Electricians connect a conveyor drum motor in this box, outside the frame. It sits on a fixed hollow shaft; distances start where the shaft's square ends.

The shaft is 19.96 mm across to 13 mm, then 17.96 mm to its end at 24 mm. It has a track for an M8 set screw at 7 mm, allowing 90 degrees of swing either way, a groove 15 mm across for a 2 mm O-ring at 17 mm, and a circlip groove from 20.2 mm. Six leads leave its end.

Inside go two M4 earth screws and a terminal block, 49 x 19 mm and 15.5 mm high, with M3 fixings 30 mm apart. The cable enters through a 1/2 NPT fitting, from below or either side. A flat cover closes the box over a gasket, 88 mm outside and 72 mm inside, with four M4 screws on an 80 mm circle.

Everything must end within 76 mm. It is foamed and hosed nightly: IP66, -25 to 40 °C, no coating. Make 1,000 a year.

With the shaft in the middle, the terminal block would not fit beside it in a 72 mm chamber. I set the shaft 22 mm off centre, which frees the floor for the block, and put the cable port in the opposite wall. The box hangs with the port down and swings to either side.

It is turned from solid 304 bar, then drilled and tapped. Bar needs no coating, no pattern and no search for casting leaks.

The box is 88 mm across and 54 mm long. Its floor is 24 mm thick, so the shaft ends flush with it and the chamber above is 30 mm deep. The shaft's seat is bored 20 mm, then 18 mm, which squeezes the O-ring from 2 to 1.5 mm. The ring is 19 mm across, so it passes the set screw's hole untouched and meets a 0.8 mm lead-in. A 27 mm well gives the circlip room.

The 8 mm wall holds the cover's screws and the port. The port is tapped straight, so fittings need sealant.

The part in FreeCAD (millimetres):

```python
"""Junction box."""

import FreeCAD as App
import Part
from FreeCAD import Vector
from math import cos, radians, sin

EDGE = 0.5
BOX_D = 88
BOX_L = 54
BOX_OFF = 22
LID_SCREW = 4
LID_SCREW_R = 40
LID_ANGLES = (45, 135, 225, 315)
SET_SCREW = 8
SET_SCREW_Z = 7
BOX_BORE = 72
BOX_FLOOR = 24
BOX_TAP = 9
STUB_D = 20
NOSE_D = 18
NOSE_Z = 13
BOX_PLAY = 0.4
LEAD_IN = 0.8
WELL_D, WELL_Z = 27, 20  # room for the circlip that keeps the box on
PORT_D = 21.2
PORT_Z = 35.5
POLE_PITCH = 10
TERMINAL_Y = -5
TERMINAL_SCREW = 3
EARTH_SCREW = 4
BOX_EARTHS = [(26, 13), (-26, 13)]


def polar(r, angle):
    return r * cos(radians(angle)), r * sin(radians(angle))


def circle_of(r, angles):
    return [polar(r, a) for a in angles]


TERMINAL_HOLES = [(side * 1.5 * POLE_PITCH, TERMINAL_Y) for side in (-1, 1)]


def holes(places, d, z, depth):
    """Holes from the face at z; a negative depth goes down."""
    return [Part.makeCylinder(d / 2, abs(depth), Vector(x, y, z), Vector(0, 0, depth)) for x, y in places]


STUB_DEPTH = NOSE_Z + BOX_PLAY

box = Part.makeCylinder(BOX_D / 2, BOX_L)
box = box.makeChamfer(EDGE, [e for e in box.Edges if isinstance(e.Curve, Part.Circle)])

cuts = holes([(0, 0)], BOX_BORE, BOX_FLOOR, BOX_L - BOX_FLOOR)
cuts += holes([(0, BOX_OFF)], STUB_D, 0, STUB_DEPTH)
cuts += holes([(0, BOX_OFF)], NOSE_D, 0, WELL_Z)
cuts += holes([(0, BOX_OFF)], WELL_D, WELL_Z, BOX_FLOOR - WELL_Z)
# lead-in for the O-ring, beyond the set screw's hole
cuts.append(Part.makeCone(NOSE_D / 2 + LEAD_IN, NOSE_D / 2, LEAD_IN, Vector(0, BOX_OFF, STUB_DEPTH)))
cuts.append(Part.makeCylinder(SET_SCREW / 2, BOX_D, Vector(0, BOX_OFF, SET_SCREW_Z), Vector(0, 1, 0)))
cuts.append(Part.makeCylinder(PORT_D / 2, BOX_D, Vector(0, 0, PORT_Z), Vector(0, -1, 0)))
cuts += holes(circle_of(LID_SCREW_R, LID_ANGLES), LID_SCREW, BOX_L, -BOX_TAP)
cuts += holes(TERMINAL_HOLES, TERMINAL_SCREW, BOX_FLOOR, -BOX_TAP)
cuts += holes(BOX_EARTHS, EARTH_SCREW, BOX_FLOOR, -BOX_TAP)

for tool in cuts:
    box = box.cut(tool)

result = box.removeSplitter()
Part.show(result)
```
